A surge of 30 kA (8/20 µs) leaves a protective disc by this part and enters a sprung socket in the base. The disc's flat face, 34 square or 30 round, is centred 19.5 above the plug's underside; the socket takes a blade 7 wide and 0.8 thick, centred 12.5 to the −x side and reaching 10.5 below the underside, in the same plane as the disc's face. On its way the blade passes a floor, z 0.1 to 2.1, by a notch 5.2 wide. Plugging by hand loads it along its length, and resin later fixes it round the disc. The yearly need is 400,000.

Face and socket lie in one plane, so a single flat blank can be both electrode and blade, with no joint between them. The socket sets the thickness at 0.8 mm.

A 25 mm square pad with 7 mm corners covers the middle of either disc and stays inside its rim. A broad slanting web leads from it to the blade. The narrowest place is the 5 mm neck in the floor's notch: 4 mm². A 30 kA pulse (about 12,600 A²s) warms it by some 5 K, so more copper would gain little.

The blade is pushed into a spring grip by hand, so I use CuCr1Zr, which is harder than plain copper and conducts nearly as well. The tip has 1.5 mm corner radii to enter the socket, and the inner corners at the neck are rounded by 0.4 mm. The two where the web meets the pad are still drawn sharp, which wears the die; they must get the same 0.4 mm before it is made. The part is blanked in one die and tinned, for solder and contact alike.

CAD program (OpenSCAD, mm):

```openscad
// Electrode, drawn flat: y here is the plug's z, the height above its underside.

$fn = 96;

PLAY = 0.2;
BLADE_X = 12.5;
BLADE_W = 7;
BLADE_T = 0.8;
BLADE_L = 10.5;
NECK_W = 5;
FLOOR_Z = [0.1, 2.1];
DISC_Z = 19.5;
ELECTRODE = 25;
NECK_Z = [FLOOR_Z[0] - PLAY, FLOOR_Z[1] + 0.3];
eps = 0.01;

function span(middle, size) = [middle - size / 2, middle + size / 2];

// A rectangle between two pairs of limits
module patch(u, v) {
    translate([u[0], v[0]])
        square([u[1] - u[0], v[1] - v[0]]);
}

// Rounds the outer and the inner corners of a profile
module rounded(r) {
    offset(r = -r) offset(delta = r)
        offset(r = r) offset(delta = -r)
            children();
}

module lug_outline() {
    r = 7;
    translate([0, DISC_Z])
        offset(r = r)
            square(ELECTRODE - 2 * r, center = true);
}

module blade_outline() {
    r = 1.5;
    x = span(-BLADE_X, BLADE_W);
    hull() {
        patch(x, [-BLADE_L + r, NECK_Z[0]]);
        for (cx = [x[0] + r, x[1] - r])
            translate([cx, -BLADE_L + r])
                circle(r);
    }
}

// The back electrode, in one with its blade
module electrode_outline() {
    left = -BLADE_X - NECK_W / 2;
    low = NECK_Z[1];
    rounded(0.4) {
        blade_outline();
        patch(span(-BLADE_X, NECK_W), [NECK_Z[0] - eps, 5]);
        polygon([[left, low], [-8, low], [0, 11], [-7, 15], [left, 7]]);
    }
    lug_outline();
}

linear_extrude(BLADE_T)
    electrode_outline();
```
